At four places in a toy kit, two plastic pieces have to be locked together by a child's finger, without tools. One design should serve them all, 240,000 a year. Measured from the seat under the fastener's head, the first piece has a hole of 4.5 mm. The second has a hole that narrows to 3.7 mm and ends at 9 mm.

Beyond that there is a free space 4.9 mm wide and 6.6 mm deep. In some places the head lies in a recess 6 mm wide and 1 mm deep, and it must not sink below the surface. The toy weighs 330 g and may be lifted by a piece that two of these hold.

Lifting the toy puts only about 1.6 N on each pin, so ease of pushing matters more than strength. I make it a split pin with two barbs, in acetal for its spring.

The barbs measure 4.4 mm, so they slip through the first hole and close only in the second. Each is 2.2 mm wide and its corners meet the round hole first, so it moves in by √(2.2² - 1.1²) - √(1.85² - 1.1²) = 0.42 mm. The slot is 9 mm long, and a prong is 1.2 mm thick at its root, so the strain is about 1.5 x 1.2 x 0.42 / 6.9² = 1.6%. The slot widens from 1.1 to 1.6 mm at the tip, so the prongs do not touch while they close.

The barbs catch at 9.15 mm, 0.15 mm beyond the second piece, so they always spring out. The tip ends at 11.25 mm, inside the free space. The head is 5.8 mm wide and 1 mm thick, flush in its recess, where a finger can press it home. The pin is moulded lying down, with the slot in the line of draw.

The model, in build123d:

```python
"""Snap pin."""

import math
from build123d import *

DRAFT = 1.0
BARB_LAND = 0.4
CATCH_PLAY = 0.15
SNAP_PIN = 3.5
SNAP_GRIP = 9
SNAP_BARB, SNAP_FLATS, SNAP_NOSE, SNAP_TIP = 4.4, 2.2, 2.1, 3.2
SNAP_SLOT, SNAP_SLOT_LONG = (1.1, 1.6), 9  # wide at root and tip: the tips stay apart while the barbs close
SNAP_HEAD, SNAP_HEAD_THICK = 5.8, 1  # every head ends flush or proud, where a finger can press it home
REAR = Plane.XZ  # X to the right, Y up, Z rearward


def path(corners, closed=False):
    """Lines through corners (x, y), with an arc at each corner (x, y, radius)."""
    spots, runs = [Vector(*c[:2]) for c in corners], []
    for k, (corner, here) in enumerate(zip(corners, spots)):
        if len(corner) < 3 or corner[2] <= 0:
            runs.append((here, None, here))
            continue
        back, on = (spots[k - 1] - here).normalized(), (spots[(k + 1) % len(spots)] - here).normalized()
        half, radius = math.acos(back.dot(on)) / 2, corner[2]
        crown = here + (back + on).normalized() * (radius / math.sin(half) - radius)
        runs.append((here + back * (radius / math.tan(half)), crown, here + on * (radius / math.tan(half))))
    edges = []
    for run, after in zip(runs, runs[1:] + [runs[0] if closed else None]):
        if run[1] is not None:
            edges.append(Edge.make_three_point_arc(*run))
        if after and (after[0] - run[2]).length > 1e-6:
            edges.append(Edge.make_line(run[2], after[0]))
    return Wire(edges)


def anticlockwise(corners):
    area = sum(a[0] * b[1] - a[1] * b[0] for a, b in zip(corners, corners[1:] + corners[:1]))
    return corners if area > 0 else corners[::-1]


def sketch(shape):
    return Face(path(anticlockwise(shape), True)) if isinstance(shape, list) else shape


def rect(x0, x1, y0, y1, r=0):
    return [(x0, y0, r), (x1, y0, r), (x1, y1, r), (x0, y1, r)]


def around(at, wide, high, r=0):
    return rect(at[0] - wide / 2, at[0] + wide / 2, at[1] - high / 2, at[1] + high / 2, r)


def flipped(corners):
    return [(-c[0], *c[1:]) for c in reversed(corners)]


def both_sides(right_half):
    return right_half + flipped(right_half)


def prism(shape, start, end, angle=DRAFT, plane=Plane.XY):
    """A sketch extruded from one level of a plane to another, narrowing by the draft on its way."""
    base = plane.offset(start)
    pull = base.z_dir * math.copysign(1, end - start)
    with BuildPart() as feature:
        extrude(base * sketch(shape), amount=abs(end - start), dir=pull)
        if angle:
            draft(feature.faces().filter_by(lambda f: abs(f.normal_at().dot(pull)) < 0.5), Plane(base.origin, z_dir=pull), angle)
    return feature.part


def pocket(shape, start, end, angle=DRAFT, plane=Plane.XY):
    add(prism(shape, start, end, angle, plane), mode=Mode.SUBTRACT)


def turned(profile, at=(0, 0), plane=Plane.XY):
    """A profile of (radius, level) revolved about the plane's normal."""
    with BuildPart() as feature:
        revolve(Plane.XZ * sketch(profile), Axis.Z)
    return plane.location * Pos(*at) * feature.part


grip = SNAP_GRIP

r, head, barb, catch, (root, mouth) = SNAP_PIN / 2, SNAP_HEAD / 2, SNAP_BARB / 2, -grip - CATCH_PLAY, SNAP_SLOT
tip = catch - SNAP_NOSE
barbs = turned([(0, catch), (barb, catch), (barb, catch - BARB_LAND), (SNAP_TIP / 2, tip), (0, tip)]) & prism(around((0, 0), 2 * SNAP_HEAD, SNAP_FLATS), catch, tip, 0)
with BuildPart() as pin:
    add(turned([(0, catch), (r, catch), (r, 0), (head, 0), (head, SNAP_HEAD_THICK, 0.25), (0, SNAP_HEAD_THICK)]))
    add(barbs)
    pocket(both_sides([(mouth / 2, tip), (root / 2, tip + SNAP_SLOT_LONG, root / 2 - 0.05)]), -head, head, 0, REAR)

result = pin.part
```
